This part joins a robot arm's two bearing supports to the side of a welded steel column, 200 mm wide.

Positions are across from the column's centre line (rear positive) and up from the shoulder axis. The column's top is at +37.

- Column uprights: 6.6 mm holes at ±76, heights −28 and +20; screws come from inside.
- Front support: two M6 threads at −87.5, heights ±12, reached through the upright; one 4 mm dowel at −87.5, −27.5. A 10 mm bar from the rear support fits a bore in this one and squares it.
- Rear support: two M6 threads at +7.5, heights ±12; two 4 mm dowels at +7.5, heights ±27.5. Nothing may stand out on the column's side here, as a rail of the column lies against the plate from +2 to +31.
- Both supports are 66 mm high, centred on the axis.
- A cable guide on the top edge takes two M3 screws, at +24 and +84.
- The rear support brings in the drive's reaction, 90 N m peak about the shoulder axis.
- The supports must return to the same place after removal. Dry indoor use, 2 a year.

The supports need a flat seat that a welded frame does not give by itself. A laser-cut plate of 6061-T6 gives it without tooling.

It is 200 × 75 × 7.94 mm: as wide as the column and tall enough for the 66 mm supports. The rear support twists it between the uprights. The shorter rear span, 68.5 mm against 83.5 mm, takes about 50 N m of the 90. Where the countersunk holes and the dowel holes leave some 40 mm of height, shear is 49,500 / (0.291 × 40 × 7.94²) ≈ 67 MPa, which the alloy carries.

The thickness also gives the four M6 threads a full 7.9 mm, so no nuts are needed outside. The rear support's screws are countersunk to lie flush. Its two dowel holes are reamed through plate and support together, which fixes the shoulder axis on the plate; the front support finds its place by its dowel and the bar. On the column two more dowels fix the axis: the rail covers the rear support's upper screw, so this support comes off only with the plate, and M6 screws in 6.6 mm holes alone let the plate go back up to 0.6 mm away from where it was. These dowels, 4 × 12 mm at ±76, height −16, are pressed into the plate, flush outside, and stand 4 mm into the uprights. Their holes are reamed to 3.98 mm through plate and uprights while the bare plate is screwed up, and then opened to 4.01 mm in the uprights only; the column's designer is asked for these two holes. The M3 threads enter the top edge at mid-thickness.

CAD program (build123d, mm):

```python
"""Shoulder plate. x points into the column, y to the rear and z up; y = 0 is the column's centre line, and z = 438 the shoulder axis.
The cheeks are the two bearing supports, and the saddle is the cable guide."""

from build123d import *

PITCH = {2: 0.4, 2.5: 0.45, 3: 0.5, 4: 0.7, 5: 0.8, 6: 1}
CLEAR = {2: 2.4, 2.5: 2.9, 3: 3.4, 4: 4.5, 5: 5.5, 6: 6.6}
SINK = 2.24  # ISO 10642 head, in diameters
GRIP_FIT, SNUG = 0.02, 0.01  # a pin's hole, in the piece that holds it and in the other
FRAME_W = 200
FRAME_TOP = 475
WALL = 4.76
HALF = FRAME_W / 2
SADDLE_Y = 54
SADDLE_SCREW_Y = 30
SADDLE_SEAT = 3
PLATE_T, PLATE_Z, PLATE_SCREW_Y, PLATE_SCREW_Z = 7.94, 400, 76, (410, 458)
PLATE_DOWEL_Z = 422  # between the screws of each upright
SHOULDER_OUT, SHOULDER_Z, ARM_Y = 36, 438, -40
CHEEK_T = 15
CHEEK_GAP = 80
CHEEK_SCREW = 12
CHEEK_DOWEL = 27.5
REAR_CHEEK, FRONT_CHEEK = ARM_Y + CHEEK_GAP / 2 + CHEEK_T, ARM_Y - CHEEK_GAP / 2 - CHEEK_T  # outer faces
SHOULDER_X = -HALF - PLATE_T - SHOULDER_OUT
SHOULDER = Pos(SHOULDER_X, 0, SHOULDER_Z) * Rot(-90, 0, 0)
X = Vector(1, 0, 0)
Z = Vector(0, 0, 1)


def facing(point, out):
    """A hole's mouth or a screw's seat: its z points out of the metal."""
    return Plane(origin=point, z_dir=out).location


def moved(frame, places):
    return [frame * place for place in places]


def deeper(places, depth):
    return [place * Pos(0, 0, -depth) for place in places]


def drill(places, d, depth):
    with Locations(*places):
        Cylinder(d / 2, depth, align=(Align.CENTER, Align.CENTER, Align.MAX), mode=Mode.SUBTRACT)


def tap(places, m, depth):
    """A blind thread, with its core hole two pitches deeper."""
    drill(places, m, depth)
    drill(places, m - PITCH[m], depth + 2 * PITCH[m])


def bevel(places, small, large):
    with Locations(*places):
        Cone(small / 2, large / 2, (large - small) / 2, align=(Align.CENTER, Align.CENTER, Align.MAX), mode=Mode.SUBTRACT)


def countersink(places, m, depth, sunk=0):
    """A clearance hole with the seat of a countersunk head; sunk carries the cone on outward by that much, and leaves the seat where it is."""
    drill(places, CLEAR[m], depth)
    bevel(deeper(places, -sunk), m, SINK * m + 2 * sunk)


PLATE_SCREWS = [facing((-HALF + WALL, side * PLATE_SCREW_Y, z), X) for side in (-1, 1) for z in PLATE_SCREW_Z]
PLATE_DOWELS = [facing((-HALF, side * PLATE_SCREW_Y, PLATE_DOWEL_Z), X) for side in (-1, 1)]
SADDLE_SCREWS = [facing((-HALF - PLATE_T / 2, SADDLE_Y + side * SADDLE_SCREW_Y, FRAME_TOP + SADDLE_SEAT), Z) for side in (-1, 1)]
FRONT_MIDDLE, REAR_MIDDLE = FRONT_CHEEK + CHEEK_T / 2, REAR_CHEEK - CHEEK_T / 2
FRONT_FEET, REAR_FEET = ([facing((SHOULDER_OUT, side * CHEEK_SCREW, z), X) for side in (-1, 1)] for z in (FRONT_MIDDLE, REAR_MIDDLE))
FRONT_DOWELS = [facing((SHOULDER_OUT, CHEEK_DOWEL, FRONT_MIDDLE), X)]
REAR_DOWELS = [facing((SHOULDER_OUT, side * CHEEK_DOWEL, REAR_MIDDLE), X) for side in (-1, 1)]

with BuildPart() as p:
    with BuildSketch(Plane.YZ.offset(-HALF - PLATE_T)):
        with Locations((0, (PLATE_Z + FRAME_TOP) / 2)):
            RectangleRounded(FRAME_W, FRAME_TOP - PLATE_Z, 2)
    extrude(amount=PLATE_T)
    drill(deeper(PLATE_SCREWS, WALL), 6, PLATE_T)
    tap(deeper(SADDLE_SCREWS, SADDLE_SEAT), 3, 8)
    drill(moved(SHOULDER, deeper(FRONT_FEET, -PLATE_T)), CLEAR[6], PLATE_T)
    countersink(moved(SHOULDER, deeper(REAR_FEET, -PLATE_T)), 6, PLATE_T)
    drill(moved(SHOULDER, deeper(FRONT_DOWELS + REAR_DOWELS, -PLATE_T)), 4 + SNUG, PLATE_T)
    drill(PLATE_DOWELS, 4 - GRIP_FIT, PLATE_T)  # reamed together with the uprights; the plate holds these dowels

result = p.part
```
